The moving half of a floodlight's pivot has to grip a round underwater lamp and let it tilt above a lid. Datum: lamp axis and the pivot's plane across it, forward positive; sizes in mm.

- Lamp: 58 across where it is gripped. Free length from -11, ahead of a cable gland, to +7. It has an M3 thread in its side, at 0, a quarter turn from the pivot.
- Lamp body: up to 60 across behind, 120 long; 63 across in front, 31 long.
- Fixed fork: slot 12 wide, M5 cross screw, slot floor 13 below the pivot.
- The lid is 88 across, its top 25 below the pivot and its centre 1 aft of it.
- Aim: 40° up to 55° down.
- The lamp weighs 0.3 kg and sees 2 g.
- Sea water; 2,000 a year.

One screw should both grip the lamp and lock the tilt, so I make a slit collar whose two legs stand in the fork. Tightening the pivot screw draws the legs together onto a 3 mm spacer, closes the collar and clamps the legs between the fork's ears.

The outline is laser-cut from 12 mm 6061 plate. The program shows the collar drawn shut, its slit as wide as the 3 mm spacer; cut like that, it would have nothing left to close. So the slit is cut 3.5 mm wide, with each leg still 4.5 mm thick, and the legs are cross-drilled 5.2 mm. They are then drawn onto a 3 mm spacer while the bore is milled to just under 58 mm, because a cut edge would not grip evenly. Let go, the bore opens by about 0.1 mm and slips over the lamp. The legs then stand 12.5 mm across, too wide for the fork, so they are pinched together with pliers until their rounded ends are in the 12 mm slot. The ring is 4 mm thick: thin enough to close, thick enough to countersink the M3 screw that stops the lamp sliding or turning.

The pivot lies 47 mm from the lamp's axis. Pointed 47° up, the lamp's 58 mm body then clears the lid's rim by about 2.5 mm. The legs run 7 mm past the pivot, so their corners sweep 9.2 mm, inside the 13 mm available. With the spacer they are 12 mm thick, to fill the slot.

CAD program (OpenSCAD, mm):

```openscad
/* Light band. A slit collar, located on the lamp by one screw; the pivot screw draws it shut onto a spacer and clamps it in the fork.
z runs forward along the lamp's axis from its tail, so the pivot's plane, the brief's 0, lies at z = 120. */

$fn = 192;

TILT_ARM = 47;
BAND_AT = 120;
BAND_W = 12;
BAND_SLIT = 3;
LEGS_W = 12;
CAN_R = 29;
BAND_R = CAN_R + 4;
EPS = 0.3;

// A round hole that runs along -y from its mouth at the origin.
module pivot_hole(d, depth) {
    rotate([90, 0, 0])
        translate([0, 0, -EPS])
            cylinder(d = d, h = depth + EPS);
}

// The same with a 90 degree countersink at its mouth.
module countersunk_hole(d, depth, countersink) {
    r = d / 2;
    rotate([90, 0, 0])
        rotate_extrude()
            polygon([
                [0, -EPS],
                [countersink / 2 + EPS, -EPS],
                [r, countersink / 2 - r],
                [r, depth],
                [0, depth]
            ]);
}

module rounded_rectangle(size, r) {
    offset(r = r)
        square([size[0] - 2 * r, size[1] - 2 * r], center = true);
}

module band_section(bore = CAN_R - 0.02, slit = BAND_SLIT) {  // as it is when drawn shut
    difference() {
        // fillets where the legs meet the ring
        offset(r = -4) offset(delta = 4)
            union() {
                circle(BAND_R);
                translate([-TILT_ARM + 6, 0])
                    rounded_rectangle([26, LEGS_W], 0.8);
            }
        circle(bore);
        translate([-TILT_ARM, 0])
            square([TILT_ARM, slit], center = true);
    }
}

difference() {
    translate([0, 0, BAND_AT])
        linear_extrude(height = BAND_W, center = true)
            band_section();
    translate([-TILT_ARM, LEGS_W / 2, BAND_AT])
        pivot_hole(5.2, LEGS_W + 1);
    translate([0, BAND_R, BAND_AT])
        countersunk_hole(3.4, 5, countersink = 6.9);
}
```
